- An elevon turns on a 3 mm carbon rod that is pushed in from the wing's root. This piece is the rod's handle: it holds the rod in flight and lets a dealer draw it out.
- Datum: the root-side face of the wing's first rib. A thin M6 nut, 3 mm high, is fixed on that face, in line with the rod.
- The rod's end stands 13.7 mm out from the face.
- The root rib is about 45 mm from the face. It has a window 11 mm high, through which pliers must turn the piece.
- Loads: next to none in flight; up to 50 N of pull by hand when the rod sticks.
- Damp, -25 to 65 °C.
- 400 a year, two per aircraft.

The nut asks for an M6 thread and the pliers for a handle that reaches the root rib. A 45 mm length of 6 mm drawn aluminium bar gives both, and its outside needs no turning.

One end is drilled 3.1 mm wide and 15 mm deep. The rod is bonded in over 13.7 mm, with 0.05 mm of glue all round. A pull of 50 N puts 50/(π × 3 × 13.7) = 0.4 MPa on the bond, little for an epoxy.

The same end has 6 mm of M6 thread, twice the height of the nut. The wall between thread and bore is under 1 mm, which is enough because the screw only keeps the rod from wandering.

The other end stays solid. Two flats, 4 mm apart and 7 mm long, give the pliers a hold inside the root rib's window.

The model, in OpenSCAD:

```openscad
// Rod grip. Bonded on the hinge rod, it screws into a nut on the wing's first rib.
// Z runs from the pliers' end to that rib's face, which is at Z = 45.

$fn = 96;
eps = 0.01;

ROD_GRIP = 45;
GRIP_THREAD = [6, 1, 6];  // diameter, pitch and length
GRIP_FLATS = [4, 7];      // across and long
BORE_D = 3.1;
BORE_START = ROD_GRIP - 15;
edge = 0.3;               // chamfer on every outer edge

across_flats = GRIP_FLATS[0];
long = GRIP_FLATS[1];

module half_section() {
    r = GRIP_THREAD[0] / 2;
    bore = BORE_D / 2;
    polygon([
        [0, 0],
        [r - edge, 0],
        [r, edge],
        [r, ROD_GRIP - edge],
        [r - edge, ROD_GRIP],
        [bore + edge, ROD_GRIP],
        [bore, ROD_GRIP - edge],
        [bore, BORE_START],
        [0, BORE_START]
    ]);
}

difference() {
    rotate_extrude() half_section();
    for (way = [0, 1])
        mirror([0, way, 0])
            translate([-5, across_flats / 2, -eps])
                cube([10, 5 - across_flats / 2, long + eps]);
}
```
